- Pressing this button on an overload relay opens the contact in the contactor's coil circuit and so stops the motor. It springs back when released.
- Datum (mm): button axis and underside of the face cover; z up, y rearward, x right.
- Cover: 3.5 thick, hole 6.3 at its narrowest, with a keyway 1.4 wide reaching 3.95 to the left. It must retain the button.
- Contact blade: upright, 0.15 thick, running front to back. Its right face lies at x 3.65, its upper edge at z −7.5; the contact is at y 7.6. Contact pressure bows the blade 0.3 to the right at y 4.7. The blade must be pushed left.
- Return spring: 2.4 outside, 5.8 long at rest, standing on a post that ends at z 0.2 and tapers from 2.55 thick at z −8.5 to 2.4 at its top. It gives 1.1 N at rest and 4.2 N pressed.
- Housing stop: z −8.5. Stroke 2.5.
- The blade is live. 200,000 a year.

A downward press has to become a sideways push on a thin live blade, always at the same spot. The button is moulded in red PA6 V0, which insulates the finger from the blade.

**Wedge.** A wedge hangs behind the stem. At rest its tip already reaches 0.3 mm below the blade's upper edge, on the right of it, so it cannot land on top. After 2.5 mm its heel stands at x 2.85 and has moved the bowed blade 3.95 − 2.85 = 1.1 mm. The contact sits further out and parts by more.

**Key.** A 1.1 mm key keeps the wedge facing the blade. It is 3 mm high, so 0.5 mm is still in the keyway at full stroke.

**Travel.** A shoulder under the cover stops the return. The stem ends at z −6, 2.5 mm above the housing stop.

**Spring.** The hollow stem takes the post and spring, with its bore ending at z 6. The head stands 4 mm above the cover, and 1.5 mm when pressed.

The model, in CadQuery:

```python
"""Stop button."""

import cadquery as cq

DRAFT = 0.55
WALL = 1.2
RIB = 1.0
PLAY = 0.2
RIM_Z = 61.5
AUX_PITCH = 8.7
AUX_X = [k * AUX_PITCH for k in range(-2, 3)]
DRIVER_Z = 58.6
LEAF_T = 0.15
LEAF_W = 4
LEAF_X = 3.3
LEAF_Z = 52
STOP_X = -17.6
BUTTON_D = 6.1
STOP_TOP, STROKE = 69, 2.5
STEM_D = 4.3
STEM_Z = 55.5
POST_D = 2.5
WEDGE_X, WEDGE_Y = (-0.8, 0.7, 1.6), (4, 5.4)  # from the NC leaf, which bows 0.3 toward the wedge: heel, toe and back
BORE_TOP = STOP_TOP - 1.5
NC_LEAF_X = AUX_X[0] + LEAF_X + LEAF_T


def about(middle, size):
    return middle - size / 2, middle + size / 2


def pad(x, y, z):
    """A block over the spans x, y and z."""
    return cq.Workplane("XY").box(
        x[1] - x[0], y[1] - y[0], z[1] - z[0], centered=False
    ).translate((x[0], y[0], z[0]))


heel, toe, back = (NC_LEAF_X - STOP_X + x for x in WEDGE_X)
edge = LEAF_Z + LEAF_W / 2 - RIM_Z

# Head, waist and stem; z = 0 at the underside of the face cover.
button = (
    cq.Workplane("XZ")
    .polyline([
        (0, STEM_Z - RIM_Z),
        (STEM_D / 2 - 0.05, STEM_Z - RIM_Z),
        (STEM_D / 2, DRIVER_Z + WALL - RIM_Z),
        (BUTTON_D / 2, -PLAY),
        (BUTTON_D / 2, RIB),
        (BUTTON_D / 2 - 0.08, STOP_TOP - RIM_Z),
        (0, STOP_TOP - RIM_Z),
    ])
    .close()
    .revolve(360, (0, 0, 0), (0, 1, 0))
    .faces(">Z").edges().fillet(0.6)
)

shoulder = pad((-BUTTON_D / 2 - 0.6, back), (-(BUTTON_D + 1) / 2, WEDGE_Y[1] + 0.1), (-WALL, 0))
key = pad((-BUTTON_D / 2 - 0.6, -2), about(0, 1.1), (0, STROKE + 0.5))

# wedge that lifts the NC leaf
wedge_sides = (
    cq.Workplane(cq.Plane((BUTTON_D / 2, sum(WEDGE_Y) / 2, -WALL), (1, 0, 0), (0, 0, -1)))
    .rect(BUTTON_D, WEDGE_Y[1] - WEDGE_Y[0])
    .extrude(-WALL - 2 * edge, taper=DRAFT)
)
wedge = (
    cq.Workplane("XZ", origin=(0, BUTTON_D, 0))
    .polyline([
        (toe, edge - 0.3),
        (back - PLAY, edge - 0.3),
        (back, -WALL),
        (heel - 0.1, -WALL),
        (heel, edge + STROKE),
    ])
    .close()
    .extrude(BUTTON_D)
    .intersect(wedge_sides)
)

bore = (
    cq.Workplane("XY", origin=(0, 0, STEM_Z - RIM_Z))
    .circle((POST_D + 0.25) / 2)
    .extrude(BORE_TOP - STEM_Z, taper=DRAFT)
)

result = button.union(shoulder).union(key).union(wedge).cut(bore)
```
